- Foot of a rising tow pin: a spring lifts it, a roller pushes it down. Stroke 50.
- Datum: the pin's axis; z = 0 at the part's underside when lowest.
- Pin: 30 mm, standing on this part, with a neck 20 mm in diameter and 19.5 long, drawn down by an M8 screw from below, whose head bears on a 37 mm disc under this part.
- Roller: 6 wide, from 29.5 to 35.5 ahead of the axis. It sweeps 29 to each side and presses from above. If the pin jams, its motor's 12 N m gives 600 N at the top of the stroke, 414 N with the crank level, and about 1600 N at 1 mm above the bottom, where the crank's arm is short.
- Its crank turns from 37.5 ahead of the axis.
- Behind: a fixed plate from 42 to 48, with upright slots 8.6 wide at 22 each side. Turning must be prevented there.
- Two 12 mm inductive sensors face the part from 31.5 to one side, 18 behind the axis, at z = 3 and 67. They see steel within 3.2 mm.
- Spring from below: 44 mm outside, 137 N. A 40 mm rubber ring round the pin rests on top and ends the upward stroke.
- Made 240 times a year.

Each face of this block answers to a neighbour. It is milled from C45, which gives the roller a firm steel track.

- **Width 60:** the roller's contact stays 1 mm inside the edge at full sweep, and the side face passes the sensors at 1.5 mm.
- **Front face at 36.5:** covers the roller's full width and clears the crank by 1 mm.
- **Height 20:** 0.5 mm more than the pin's neck, so the screw clamps the pin's shoulder. It also brings the lower edge 3 mm under one sensor at the bottom and the upper edge 3 mm over the other at the top.
- **Back face at 33:** two M6 threads, 13 mm deep and 22 mm each side, take shoulder screws that run in the slots and stop rotation.

Outside and 20 mm bore are cut from the top in one setting. The bore's upper edge has a 0.5 mm lead-in.

CAD program (CadQuery, mm):

```python
"""Pin block."""

import cadquery as cq

PITCH = {3: 0.5, 4: 0.7, 5: 0.8, 6: 1, 8: 1.25, 10: 1.5}
LEAD_IN = 0.5
PIN_NECK = (20, 19.5)
BLOCK_H = 20
BLOCK_W = 60
BLOCK_Y = (-36.5, 33)
GUIDE_X = 22
GUIDE_THREAD = 13
SIDES = (1, -1)


def tapped(plane, points, d, depth):
    """Blind threads, with the tap drill's hole three pitches deeper."""
    drill = round(d - PITCH[d], 1)
    return plane.pushPoints(points).cboreHole(drill, d, depth, depth + 3 * PITCH[d])


block = (
    cq.Workplane("XY", origin=(0, sum(BLOCK_Y) / 2, 0))
    .box(BLOCK_W, BLOCK_Y[1] - BLOCK_Y[0], BLOCK_H, centered=(True, True, False))
    .faces(">Z")
    .workplane(origin=(0, 0, BLOCK_H))
    .hole(PIN_NECK[0])
    .faces(">Z")
    .edges("%CIRCLE")
    .chamfer(LEAD_IN)
)
block = tapped(
    block.faces(">Y").workplane(origin=(0, BLOCK_Y[1], BLOCK_H / 2)),
    [(s * GUIDE_X, 0) for s in SIDES],
    6,
    GUIDE_THREAD,
)

result = block
```
